Inside a robot's wrist, a coil of 5 mm motor leads, 4.5 turns long and 35.4 mm across at rest, winds and unwinds by 120° each way within a hollow aluminium trunnion, and its jackets must not rub on metal. The trunnion's bore is 41 mm in diameter and 35 mm long; its inner end, which faces the coil's moving half, is a narrow rim 45 mm across inside a ball bearing, while the outer end must stay flush. It has to stay put from 5 to 40 °C without anything that narrows the bore, and 150 a year are wanted.

The coil needs nearly all the room. When 4.5 turns unwind by a third of a turn, its mean diameter grows from 30.4 to 32.8 mm, and with 5 mm leads the outside reaches about 37.8 mm. So the liner is a thin sleeve, turned in acetal, on which jackets slide with little wear. Its bore is turned to 38.3 mm, as the press fit closes it by about 0.3 mm, to 38 mm. A bore turned to 38 mm would close to 37.7 mm and pinch the unwound coil.

It holds by its press fit alone. The outside is 41.3 mm, 0.3 mm over the trunnion's bore. Acetal shrinks more than aluminium: from 20 to 5 °C it loses about 15 x 0.000087 x 41 = 0.05 mm of that, so a new liner still grips. An old one sets the size, as acetal under steady strain loses about half its stress in a year or so. At 40 °C the press is 0.3 + 0.07 = 0.37 mm, of which some 0.185 mm is then left, and cooling to 5 °C takes 35 x 0.000087 x 41 = 0.125 mm. That leaves 0.06 mm of press. An outside of 41.16 mm would hold a new liner, but an old one would have only 0.23 / 2 = 0.115 mm left at 40 °C, and could come loose in the cold.

A collar 44 mm wide and 1.5 mm thick covers the trunnion's inner rim, where the leads would chafe most, and stops the liner as it is pressed in. It stays inside the bearing's 45 mm bore. Both mouths are chamfered.

The model, in OpenSCAD:

```openscad
// Trunnion liner. The coil of the A6 leads opens and closes in it.

$fn = 96;

WRIST_Y = 41;
A5_BEARING_WIDTH = 7;
LEAD_IN = 0.5;
WRIST_FORK_HALF = 65;
TRUNNION_FLANGE = 4;
LINER_D = 41;
LINER_BORE = 38.3;  // as turned: the press fit closes it to 38
LINER_PRESS = 0.15;  // on the radius: acetal relaxes with time, and in the cold it shrinks away from aluminium
LINER_END = WRIST_Y - A5_BEARING_WIDTH - WRIST_FORK_HALF;
COLLAR = 1.5;  // width and thickness
COLLAR_CHAMFER = 1;
RIM_CHAMFER = 0.3;

module liner_profile() {
    bore_r = LINER_BORE / 2;
    press_r = LINER_D / 2 + LINER_PRESS;
    collar_r = LINER_D / 2 + COLLAR;
    bottom = LINER_END - COLLAR;

    polygon([
        [bore_r, bottom + COLLAR_CHAMFER],
        [bore_r + COLLAR_CHAMFER, bottom],
        [collar_r, bottom],
        [collar_r, LINER_END],
        [press_r, LINER_END],
        [press_r, TRUNNION_FLANGE - RIM_CHAMFER],
        [press_r - RIM_CHAMFER, TRUNNION_FLANGE],
        [bore_r + LEAD_IN, TRUNNION_FLANGE],
        [bore_r, TRUNNION_FLANGE - LEAD_IN]
    ]);
}

rotate_extrude() liner_profile();
```
